- A corner piece for two places in a robot: it hangs the hand from the elbow servo's holder, and carries the head on the shoulder servo's holder.
- Both joints use M3 holes on a 14 mm circle.
- Datum: the holder's flat face, against which the bracket lies.
- The hand's or head's hole group is centred 14 mm from that face, on the holder's side, on a surface square to it.
- At the wrist, the holder runs on 19 mm past its own hole group, towards the hand. At the neck it runs on 11.5 mm, towards the head.
- Screw heads between holder and bracket need 2 mm.
- Loads: 0.1 kg in the hand; knocks and falls.
- 2,000 a year.

The two places ask for nearly the same corner, so one bracket does both: 2 mm 5052-H32, laser-cut, with one bend.

The short leg's group is 16 mm from the long leg's outer face. That is the 14 mm asked for plus the sheet, which lies outside the holder's face.

The wrist decides the long leg. The holder's end at 19 mm, 2 for screw heads and 2 of sheet make 23 mm the least; I use 26, which leaves 3 mm free. At the neck the same length has room to spare.

Both legs are 25 mm wide and end in a half circle about their hole group. Each group has an 8 mm bore and four M3 holes.

The model, in FreeCAD:

```python
"""L bracket. The outer faces are at z = 0 (long leg, along x) and x = 0 (short leg, along z); the holder's face is at z = T."""

import math
import FreeCAD as App
import Part
from FreeCAD import Vector

T = 2
BEND_R = 2
BEND = BEND_R + T  # outer face to the end of a bend
BORE = 8
BOLT_CIRCLE = 14
BOLT_HOLE = 3.2
U_W = 25
L_LONG, L_SHORT = 26, 16


def polar(radius, degrees):
    return radius * math.cos(math.radians(degrees)), radius * math.sin(math.radians(degrees))


def hole_group(reach):
    """A bore with four bolt holes round it, centred at reach along x."""
    holes = [Part.makeCylinder(BORE / 2, T, Vector(reach, 0, 0))]
    for angle in range(0, 360, 90):
        x, y = polar(BOLT_CIRCLE / 2, angle)
        holes.append(Part.makeCylinder(BOLT_HOLE / 2, T, Vector(reach + x, y, 0)))
    return holes


def round_end(reach):
    """A bracket's strip from the origin to a round end whose centre lies at reach, along x."""
    r = U_W / 2
    sides = Part.makePolygon([Vector(reach, r, 0), Vector(0, r, 0), Vector(0, -r, 0), Vector(reach, -r, 0)])
    end = Part.Arc(Vector(reach, -r, 0), Vector(reach + r, 0, 0), Vector(reach, r, 0)).toShape()
    return Part.Face(Part.Wire(sides.Edges + [end])).extrude(Vector(0, 0, T))


def edges_at(shape, point):
    """The edges whose centre lies at point."""
    return [e for e in shape.Edges if e.CenterOfMass.distanceToPoint(point) < 1e-3]


long_leg = round_end(L_LONG).cut(hole_group(L_LONG))
short_leg = round_end(L_SHORT).cut(hole_group(L_SHORT))
# half a turn about the corner's diagonal swaps x and z
short_leg = short_leg.rotated(Vector(0, 0, 0), Vector(1, 0, 1), 180)

bracket = long_leg.fuse(short_leg).removeSplitter()
bracket = bracket.makeFillet(BEND_R, edges_at(bracket, Vector(T, 0, T)))
bracket = bracket.makeFillet(BEND, edges_at(bracket, Vector(0, 0, 0)))

result = bracket
Part.show(result)
```
